Behind the foot of a robot arm, two connector boxes take the cables from the control cabinet. This part holds them and leads the cables on into the base. Origin: centre of the foot's underside, x forward.

It rests on the foot at z = 92, where there are M8 threads at x = −245 and −220, y = ±60. The boxes, 126 wide and 136 high, stand upright facing rearward, with their backs at x = −470 and centres at y = ±66, z = 165. Each has M6 threads 72 mm apart across and 76 mm apart in height, round a 60 mm cable hole.

Inside, a twin conduit holder (two M5, 116 mm apart in y) is centred at x = −370, y = 20, and a single one (two M5, 52 mm apart in y) at x = −325, y = 92. An M20 oil outlet goes down through the floor at x = −315, y = −62. A lid closes the top, with M5 screws in the sides. Allow for someone leaning on the boxes with 300 N. 1,500 a year.

The boxes hang about 180 mm behind the foot, so a flat plate would sag and shake. I fold a tray from one sheet of S235, with a floor and three upturned walls. The rear wall carries the boxes, and the side walls make the floor into a deep channel where it leaves the foot.

The sheet is 5 mm thick, which gives the M5 threads for lid and cable holders one diameter of depth, with no nuts or welded bosses. The bends have a 5 mm inner radius, and the corners are left open, so nothing has to be welded. The tray is 270 mm wide and 143 mm high, enough for both boxes side by side.

At the front the floor narrows to a tongue 180 mm wide, which reaches x = −206; the four M8 screws sit on it and at its root. Two 60 mm holes in the rear wall meet those in the boxes, and a 20.4 mm hole takes the oil outlet. Everything is laser-cut except the threads and one hole. The single holder's M5 hole at y = 118 ends only 5 mm from the side wall's bend, and folding would pull it oval, so it is drilled and tapped after folding, from below.

The model, in CadQuery:

```python
"""Console."""

import cadquery as cq


def grid(xs, ys):
    return [(x, y) for x in xs for y in ys]


CLEARANCE = {3: 3.4, 4: 4.5, 5: 5.5, 6: 6.6, 8: 9, 10: 11, 12: 13.5, 16: 17.5, 20: 24}  # ISO 273
RIM_TOP = 92
OIL_OUTLET = (20, 26, 24, 9)
OIL_OUTLET_AT = (-315, -62)
CONSOLE_T, CONSOLE_X, CONSOLE_HALF, CONSOLE_TOP = 5, (-470, -244), 135, 235
CONSOLE_TONGUE = (-206, 90)  # its end and half its width
CONSOLE_BOLTS = grid((-245, -220), (-60, 60))
LID_T = 2
LID_BOLTS = grid((-435, -285), (0,))
LID_BOLT_Z = 217
BOX_SEATS = [(y, 0) for y in (-66, 66)]  # data, motors
BOX_HOLE_D = 60
BOX_BOLTS = grid((-36, 36), (-38, 38))
HOLDER_BOLTS = grid((0,), (-58, 58))
CONSOLE_HOLDER_SEAT, CONSOLE_HOSE_SEAT = (-370, 20), (-325, 92)
HOSE_CLAMP_BOLTS = grid((0,), (-26, 26))
CONSOLE_THREADS = ((HOLDER_BOLTS, CONSOLE_HOLDER_SEAT), (HOSE_CLAMP_BOLTS, CONSOLE_HOSE_SEAT))


def shifted(spots, at):
    return [(x + at[0], y + at[1]) for x, y in spots]


(x0, x1), half, t, top = CONSOLE_X, CONSOLE_HALF, CONSOLE_T, CONSOLE_TOP - LID_T

# floor and side walls, bent at an inner radius of the sheet's thickness
sides = (
    cq.Workplane("YZ", origin=(x0 + 3 * t, 0, 0))
    .moveTo(-half, top)
    .lineTo(-half, RIM_TOP + 2 * t)
    .tangentArcPoint((2 * t, -2 * t))
    .lineTo(half - 2 * t, RIM_TOP)
    .tangentArcPoint((2 * t, 2 * t))
    .lineTo(half, top)
    .lineTo(half - t, top)
    .lineTo(half - t, RIM_TOP + 2 * t)
    .tangentArcPoint((-t, -t))
    .lineTo(-half + 2 * t, RIM_TOP + t)
    .tangentArcPoint((-t, t))
    .lineTo(-half + t, top)
    .close()
    .extrude(x1 - x0 - 3 * t)
)

# floor and back wall
back = (
    cq.Workplane("XZ")
    .moveTo(x0, CONSOLE_TOP)
    .lineTo(x0, RIM_TOP + 2 * t)
    .tangentArcPoint((2 * t, -2 * t))
    .lineTo(x1, RIM_TOP)
    .lineTo(x1, RIM_TOP + t)
    .lineTo(x0 + 2 * t, RIM_TOP + t)
    .tangentArcPoint((-t, t))
    .lineTo(x0 + t, CONSOLE_TOP)
    .close()
    .extrude(half - 3 * t, both=True)
)

tongue = cq.Workplane("XY", origin=(x1, 0, RIM_TOP)).box(
    CONSOLE_TONGUE[0] - x1, 2 * CONSOLE_TONGUE[1], t, centered=(False, True, False)
)

# holes in the floor
floor = cq.Workplane("XY", origin=(0, 0, RIM_TOP))
console_holes = floor.pushPoints(CONSOLE_BOLTS).circle(CLEARANCE[8] / 2).extrude(t)
floor = cq.Workplane("XY", origin=(0, 0, RIM_TOP))
oil_hole = floor.pushPoints([OIL_OUTLET_AT]).circle((OIL_OUTLET[0] + 0.4) / 2).extrude(t)

part = sides.union(back).union(tongue).cut(console_holes).cut(oil_hole)

# openings and screw holes for the boxes on the back wall
for seat in BOX_SEATS:
    part = part.cut(
        cq.Workplane("YZ", origin=(x0, 0, 165))
        .pushPoints([seat])
        .circle(BOX_HOLE_D / 2)
        .pushPoints(shifted(BOX_BOLTS, seat))
        .circle(CLEARANCE[6] / 2)
        .extrude(t)
    )

# M5 threads for the lid, through both side walls
part = part.cut(
    cq.Workplane("XZ", origin=(0, 0, LID_BOLT_Z))
    .pushPoints(LID_BOLTS)
    .circle(5 / 2)
    .extrude(half, both=True)
)

# M5 threads in the floor
for spots, seat in CONSOLE_THREADS:
    part = part.cut(
        cq.Workplane("XY", origin=(0, 0, RIM_TOP))
        .pushPoints(shifted(spots, seat))
        .circle(5 / 2)
        .extrude(t)
    )

result = part
```
